- Carries a mitre gear at one end and a spur gear at the other, inside a robot's wrist. Two per robot, 800 a year.
- Datum: the crossing point of the mitre gears' axes; distances run along the shaft.
- Mitre gear: 20 mm bore, 6 mm keyway, from 27 to 46.5 mm, then a 0.5 mm shim.
- Two sealed ball bearings, 20 × 42 × 12, from 47 to 59 and from 110 to 122 mm, with a loose spacer of 20.5 mm bore between.
- Spur gear: 20 mm bore, 6 mm keyway, from 122 to 149 mm, 135 mm pitch diameter.
- Both gears must be clamped without play along the shaft.
- Peak torque 42 N m, about 1,500 rpm, in grease. No seal runs on the shaft.

All the bores are 20 mm and a spacer already sets the bearings apart, so the shaft needs no shoulder. It is a plain bar, 20.012 mm in diameter and 120 long, and can be ground straight through.

It runs from 28 to 148 mm, 1 mm inside each gear's outer face. An M8 thread, 20 deep, in either end takes a screw and a large washer, and the two squeeze gears, shim, bearings and spacer into one stack. A 16 mm keyway near each end carries the torque.

The shear stress is 16 × 42,000 / (π × 20³) = 27 MPa before the keyways' notch effect. With no teeth and no seal lip on it, nothing wears its surface, so C45 without hardening is enough.

The model, in FreeCAD:

```python
"""Cross shaft."""

import math
import FreeCAD as App
import Part
from FreeCAD import Vector

PRESS = 0.02
RING_FIT = 0.012
PITCH = {8: 1.25}
DRILL_POINT = 140


def pilot_drill(size, depth):
    """Diameter and depth of the drill that goes first."""
    return round(size - PITCH[size] + 0.01, 1), depth + 3 * PITCH[size]


def tapped(way, level, size, depth):
    d, drilled = pilot_drill(size, depth)
    start, into = Vector(0, 0, level), Vector(0, 0, -way)
    tip = d / 2 / math.tan(math.radians(DRILL_POINT / 2))
    return [
        Part.makeCylinder(size / 2, depth, start, into),
        Part.makeCylinder(d / 2, drilled, start, into),
        Part.makeCone(d / 2, 0, tip, start + into * drilled, into),
    ]


KEYS = {20: (6, 6, 16, 3.5)}
INNER_SHAFT = 20
CROSS_TOP = 149
MITRE_FRONT = 27  # From the apex to the floor of the dished front.

JOURNAL = INNER_SHAFT + RING_FIT
CROSS_START = MITRE_FRONT + 1
MITRE_KEY = CROSS_START + 10


def key_body(shaft, z=0, tight=0):
    width, height, length, depth = KEYS[shaft]
    r = (width - tight) / 2
    x, straight = shaft / 2 - depth, length / 2 - r
    low, high = z - straight, z + straight
    outline = Part.Wire([
        Part.LineSegment(Vector(x, r, low), Vector(x, r, high)).toShape(),
        Part.Arc(Vector(x, r, high), Vector(x, 0, high + r), Vector(x, -r, high)).toShape(),
        Part.LineSegment(Vector(x, -r, high), Vector(x, -r, low)).toShape(),
        Part.Arc(Vector(x, -r, low), Vector(x, 0, low - r), Vector(x, r, low)).toShape(),
    ])
    return Part.Face(outline).extrude(Vector(height, 0, 0))


def make_cross_shaft():
    shaft = Part.makeCylinder(JOURNAL / 2, CROSS_TOP - 1 - CROSS_START, Vector(0, 0, CROSS_START))
    shaft = shaft.makeChamfer(0.3, [e for e in shaft.Edges if isinstance(e.Curve, Part.Circle)])
    for z in (MITRE_KEY, CROSS_TOP - 13):
        shaft = shaft.cut(key_body(INNER_SHAFT, z, PRESS))
    for tool in tapped(1, CROSS_TOP - 1, 8, 20) + tapped(-1, CROSS_START, 8, 20):
        shaft = shaft.cut(tool)
    return shaft


result = make_cross_shaft()
Part.show(result)
```
